- Inboard side plate of a crawler's track frame; 20 a year.
- Datum: x from the frame's middle, z above the ground.
- Final drive at (−1,401, 410): spigot 289.6 mm, ten M20 screws on a 350 mm circle. The chain pulls with 93 kN at peak, 125 mm outboard of the plate.
- A curved stiffener, 220 mm in outer radius about the drive's axis, is welded to the inboard face.
- Two ribs, 20 mm thick, are welded on edge to the same face, one along each prong of the idler's fork, at z = 320 and 500. They stand 60 mm off the plate at the slot's root.
- Idler axle at (1,401, 410): its slide blocks are 120 long and 79.2 high. They go in from the end and must slide 60 mm toward the middle.
- Seven rollers at z = 207, 315 apart about x = 0, each held by an M24 screw.
- Two box arms to the hull, 300 wide and 160 high, at x = ±800, z = 410.
- The frame's roof is flush at z = 510.
- Mud, stones and sideways drag in turns.

One plate has to hold drive, rollers and idler in line, so all their holes are cut in one laser setting, in 20 mm S355.

The drive's pull is overhung: 93 kN × 135 mm to the plate's middle = 12.6 kNm. A plate 20 mm thick and 380 high has a section modulus of only 25 cm³, which means about 500 N/mm², so alone it would yield. It therefore relies on the welded stiffener, and its rim stands 8 mm outside that curve to leave a ledge for the weld.

The idler's slot is 80 mm high and open at the end. It leaves 100 mm before the block, of which the last 30 are corner radii, so 70 mm are usable. The upper prong rises above the roof line to 560, which makes it 110 mm deep. Sideways drag bends it across its 20 mm, though, where even that depth gives a section modulus of only 7 cm³. With its welded rib it has about 30 cm³ at the slot's root, so the fork relies on the ribs.

The roller holes are 26 mm, with 29 mm of plate below them.

CAD program (CadQuery, mm):

```python
"""Frame inner side."""

import math
import cadquery as cq

AXLE_Z = 410
CHAIN_PITCH, LINKS, SPROCKET_TEETH = 190, 40, 21
PITCH_R = CHAIN_PITCH / 2 / math.sin(math.tau / SPROCKET_TEETH)  # the bushes lie in every second gap
AXLE_X = (LINKS - SPROCKET_TEETH / 2) * CHAIN_PITCH / 4
RAIL = 42
ROLLER_D = 155
ROLLER_STEP = 315
ROLLER_DROP = PITCH_R - RAIL - ROLLER_D / 2
BOTTOM_ROLLERS = [(k * ROLLER_STEP, AXLE_Z - ROLLER_DROP) for k in range(-3, 4)]
FRAME_T = 20
FRAME_LOW = 165
FRAME_TOP = 500
FRAME_X = 1025
ROOF_T = 10
IDLER_SLOT = 80
COWL_R = 220
FORK_ROOT = 160
FORK_L = 130
FORK_TOP = 560
SPINDLE_PCD = 350
SPINDLE_PILOT = 290
DRIVE_BOLTS = 10
CLEAR = {6: 6.6, 8: 9, 12: 13.5, 16: 17.5, 20: 22, 24: 26}


def outline(*corners):
    """A polygon plate; a third number rounds that corner."""
    plate = cq.Workplane("XZ").polyline([c[:2] for c in corners]).close().extrude(FRAME_T / 2, both=True)
    for x, z, *radius in corners:
        if radius:
            plate = plate.edges(cq.selectors.NearestToPointSelector((x, 0, z))).fillet(radius[0])
    return plate


def idler_fork(top):
    """The rear end of a frame's side, with the slot that the idler slides in."""
    x, root, half = AXLE_X + FORK_L, AXLE_X - FORK_ROOT, IDLER_SLOT / 2
    return [
        (FRAME_X + 90, FRAME_LOW, 60),
        (x, AXLE_Z - 130, 30),
        (x, AXLE_Z - half),
        (root, AXLE_Z - half, 30),
        (root, AXLE_Z + half, 30),
        (x, AXLE_Z + half),
        (x, FORK_TOP, 30),
        (FRAME_X + 150, FORK_TOP),
        (FRAME_X + 70, top),
    ]


centre, r, top = (-AXLE_X, AXLE_Z), COWL_R + 8, FRAME_TOP + ROOF_T
side = outline(
    *idler_fork(top),
    (600 - AXLE_X, top),
    (-AXLE_X - r, AXLE_Z + 285, r - 5),
    (-AXLE_X - r, AXLE_Z - r, r - 5),
    (-FRAME_X, FRAME_LOW),
)
side = (
    side.copyWorkplane(cq.Workplane("XZ", origin=(0, -FRAME_T / 2, 0)))
    .pushPoints(BOTTOM_ROLLERS)
    .hole(CLEAR[24])
    .pushPoints([centre])
    .hole(SPINDLE_PILOT)
    .center(*centre)
    .polarArray(SPINDLE_PCD / 2, 0, 360, DRIVE_BOLTS)
    .hole(CLEAR[20])
)

result = side
```
